A robot arm needs the link between its elbow joint and its forearm roll joint. In mm: the elbow turns about the y axis; the roll axis is parallel to z, at x 77.5, y 0.

- Elbow side: slides over a 74 diameter spigot, 12 long, from y 10 towards +y. The spigot has six radial M4 threads at y 17, at 50, 90 and 130° to either side of a line 48° from +x towards -z. A rubber band will cover screws and seam, up to y 22.5. Outside about 84. It takes up to 70 N m.
- The link before it is 86 across and ends at y 4. The elbow swings 236° past it.
- Roll side: faces -z at z -159. Takes a joint unit with a 67 pilot and an 83 flange, held by eight M3 on a 75 circle. The unit reaches about 115 inwards. A thin cover band, 84.1 inside, is fixed to the next link and turns round this end, over 22 of its length.
- Three 2.5 mm wires run inside from one mouth to the other.
- Smooth outside, closed against damp and spray. As light as practical.
- We need 10 a year.

Two mouths at right angles, with a wide passage curving between them, can't be milled from inside in one piece. So the link is a hollow sand casting in A356, with 1° of draft from the parting line. Both mouths have 2 mm of stock and are machined to size.

The wall is 4.5 mm, set by casting rather than stress: 70 N m on a tube about 86 mm across gives some 3 MPa. It thickens towards the mouths. At the elbow side 5 mm remains round the 74 mm bore, with six countersunk holes for radial M4 screws. Each carries 70 / 0.037 / 6 = 315 N.

At the roll side 8 mm remains between the 67 mm bore and a turned-down 83 mm outside, round which the band turns with 0.55 mm to spare. The M3 threads sit in the middle of that rim, with 2.5 mm of metal on either side. The bore is machined 28 mm deep; beyond it the cast inside only has to clear unit and wires.

The model, in CadQuery:

```python
"""Elbow."""

import math
import cadquery as cq

ELBOW_OFFSET = 77.5  # J3 to the J4 line
SEAMS = {"J3": 10, "J4": 165}  # where the turned link begins, along each axis
STEEL_BANDS = {"J4": (-28, 14)}  # from, to, about the seam
BAND_CUTTER = 10
WALL = 4.5  # of the cast links
SEAM = 6  # back to the face of the link that holds the cartridge
SPIGOT_LENGTH = 12
MOUTH_BORE_DEPTH = 28
LINK_SCREW_Z = 7
LINK_SCREW_ANGLES = (-130, -90, -50, 50, 90, 130)
LINK_SCREW_SINK = 0.4

# The medium drive, at both mouths
LINK, PILOT = 86, 67
MOUNT_SCREWS, LINK_SCREW = 8, 4
FLANGE, NECK, SPIGOT, MOUNT_CIRCLE = LINK - 3, LINK - 2, LINK - 12, LINK - 11

PITCH = {3: 0.5}
CLEARANCE = {4: 4.5}


def stations(at, heading, *rows):
    """Guide sections of a link. Each row: two opposite points (along, y) of its outline, half its width across, its wall, and how full it is (2: an ellipse)."""
    origin, lean = cq.Vector(at[0], 0, at[1]), math.radians(heading)
    along, across = cq.Vector(math.sin(lean), 0, math.cos(lean)), cq.Vector(math.cos(lean), 0, -math.sin(lean))
    return [(origin + along * pu + cq.Vector(0, py, 0), origin + along * qu + cq.Vector(0, qy, 0), across * half, wall, full) for pu, py, qu, qy, half, wall, full in rows]


ELBOW_HEADING = 138
ELBOW_SKIN = stations(
    (0, 0), ELBOW_HEADING, (42, 8, -42, 8, 42, 7, 2), (42, 14, -42, 15, 42, 7, 2), (42, 22, -42, 24, 42, 7, 2), (42, 29, -42, 36, 42, 6, 2), (46, 34, -45, 60, 43, WALL, 2), (52, 33, -30, 84, 44, WALL, 2.1),
    (57, 24, 10, 90, 44, WALL, 2.1), (59, -4, 48, 90, 45, WALL, 2.1), (66, -36, 82, 92, 47, WALL, 2.3)) + stations(
    (75, -77), 150, (-12, -44, 16, 94, 49, WALL, 2.4)) + stations(
    (ELBOW_OFFSET + 5, -102), 170, (-4, -45, 28, 82, 48, WALL, 2.2)) + stations(
    (ELBOW_OFFSET, 0), 180, (124, -43, 132, 45, 43, 6, 2), (140, -43, 141, 43, 43, 11.5, 2), (152, -43, 152, 43, 43, 11.5, 2), (161, -43, 161, 43, 43, 11.5, 2))


def mouth(origin, axis, heading=90):
    """A joint's frame in a link: z along the axis toward the output, x toward the heading."""
    x_dir = (math.sin(math.radians(heading)), 0, math.cos(math.radians(heading)))
    return cq.Location(cq.Plane(origin=origin, xDir=x_dir, normal=axis))


HOLDS = {"J4": mouth((ELBOW_OFFSET, 0, -SEAMS["J4"]), (0, 0, -1))}
TURNS = {"J3": mouth((0, SEAMS["J3"], 0), (0, 1, 0), ELBOW_HEADING)}


def neighbours(points):
    return zip([points[-1], *points[:-1]], points, [*points[1:], points[0]])


def round_piece(*points):
    """A round piece about z, from its half section (radius, z)."""
    return cq.Workplane("XZ").polyline(points).close().revolve(360, (0, 0, 0), (0, 1, 0))


def blend(guides, t):
    """The section at t (0 to 1) on the smooth curve that a link's guide sections draw, a cubic B-spline."""
    spans = len(guides) - 3
    knots, k = [0] * 3 + list(range(spans + 1)) + [spans] * 3, min(int(t * spans), spans - 1)
    rows = list(guides[k:k + 4])
    for step in (1, 2, 3):
        for j in range(3, step - 1, -1):
            share = (t * spans - knots[j + k]) / (knots[j + 4 + k - step] - knots[j + k])
            rows[j] = [a * (1 - share) + b * share for a, b in zip(rows[j - 1], rows[j])]
    return rows[3]


def outline(guides, t, grown=0, count=20):
    p, q, across, _, full = blend(guides, t)
    turns = [(math.cos(2 * math.pi * k / count), math.sin(2 * math.pi * k / count)) for k in range(count)]
    spokes = [((p - q) * (c / 2) + across * s) * (1 / (abs(c) ** full + abs(s) ** full) ** (1 / full)) for c, s in turns]
    return [(p + q) * 0.5 + spoke + spoke.normalized() * grown for spoke in spokes]


def section_wire(points):
    """A link's section in two halves, which leave the parting line with one degree of draft."""
    halves, count = [], len(points) // 2
    for run in (points, points[count:] + points[:count]):
        ways = [(run[k + 1] - run[k - 1]) * (2 / 3) - (run[k + 2] - run[k - 2]) * (1 / 12) for k in (0, count)]
        draft = (run[count] - run[0]).normalized() * math.tan(math.radians(1))
        halves.append(cq.Edge.makeSpline(run[:count + 1], tangents=[way + draft * way.Length for way in ways], parameters=list(range(count + 1)), scale=False))
    return cq.Wire.assembleEdges(halves)


def skin(guides, hollow=False):
    """A link's outside as one loft, or the room inside it."""
    steps, wires = 3 * (len(guides) - 3), []
    for k in range(steps + 1):
        t = k / steps
        wall = blend(guides, t)[3] * hollow
        points = outline(guides, t)
        if hollow and 0 < k < steps:
            middle, back, ahead = sum(points, cq.Vector()) * (1 / len(points)), outline(guides, t - 0.01), outline(guides, t + 0.01)
            normals = [(before - after).cross(b - a).normalized() for (before, _, after), a, b in zip(neighbours(points), back, ahead)]
            inward = math.copysign(wall, sum(normal.dot(middle - point) for normal, point in zip(normals, points)))
            wires.append(section_wire([point + normal * inward for normal, point in zip(normals, points)]))
        else:
            wires.append(section_wire(outline(guides, t, -wall)))
    return cq.Solid.makeLoft(wires)


def holding_mouth():
    """The cutter for the mouth that takes a cartridge: face, pilot bore, screw holes, and room for a steel band"""
    bore, rim, floor = PILOT / 2, LINK / 2 + 1.5, -SEAM - MOUTH_BORE_DEPTH
    cutter = round_piece((0, floor), (bore, floor), (bore, -SEAM - 0.5), (bore + 0.5, -SEAM), (rim, -SEAM), (rim, -SEAM + 3), (0, -SEAM + 3))
    band_start = STEEL_BANDS["J4"][0] - 0.5
    band = cq.Workplane("XY", origin=(0, 0, band_start)).circle(FLANGE / 2 + BAND_CUTTER).circle(FLANGE / 2).extrude(-band_start)
    cutter = cutter.union(band)
    # tapped holes
    for d, depth in ((3, 7.5), (3 - PITCH[3], 7.5 + 3 * PITCH[3])):
        holes = cq.Workplane("XY", origin=(0, 0, -SEAM)).polarArray(MOUNT_CIRCLE / 2, 0, 360, MOUNT_SCREWS).circle(d / 2).extrude(-depth)
        cutter = cutter.union(holes)
    return cutter


def turning_mouth():
    """The cutter for the mouth that slides over an output flange: face, bore, and the screw holes under the cover band. The elbow joint's band is rubber"""
    bore, rim = SPIGOT / 2, LINK / 2 + 1.5
    cutter = round_piece((0, -3), (rim, -3), (rim, 0), (bore + 0.5, 0), (bore, 0.5), (bore, SPIGOT_LENGTH), (0, SPIGOT_LENGTH))
    # For ISO 10642, whose head lies sink below the face.
    face, hole = (NECK + 0.6) / 2, CLEARANCE[LINK_SCREW] / 2
    head = 1.12 * LINK_SCREW + LINK_SCREW_SINK + 0.3
    screw = (
        cq.Workplane("XZ", origin=(0, 0, LINK_SCREW_Z))
        .polyline([(face - 7, 0), (face, 0), (face, head), (face - head + hole, hole), (face - 7, hole)])
        .close()
        .revolve(360, (0, 0, 0), (1, 0, 0))
    )
    for angle in LINK_SCREW_ANGLES:
        cutter = cutter.union(screw.rotate((0, 0, 0), (0, 0, 1), angle))
    return cutter


guides = ELBOW_SKIN
turned_by = "J3"
holds = "J4"

link = (
    cq.Workplane(obj=skin(guides))
    .cut(cq.Workplane(obj=skin(guides, hollow=True)))
    .cut(cq.Workplane(obj=turning_mouth().val().moved(TURNS[turned_by])))
    .cut(cq.Workplane(obj=holding_mouth().val().moved(HOLDS[holds])))
)

result = link
```
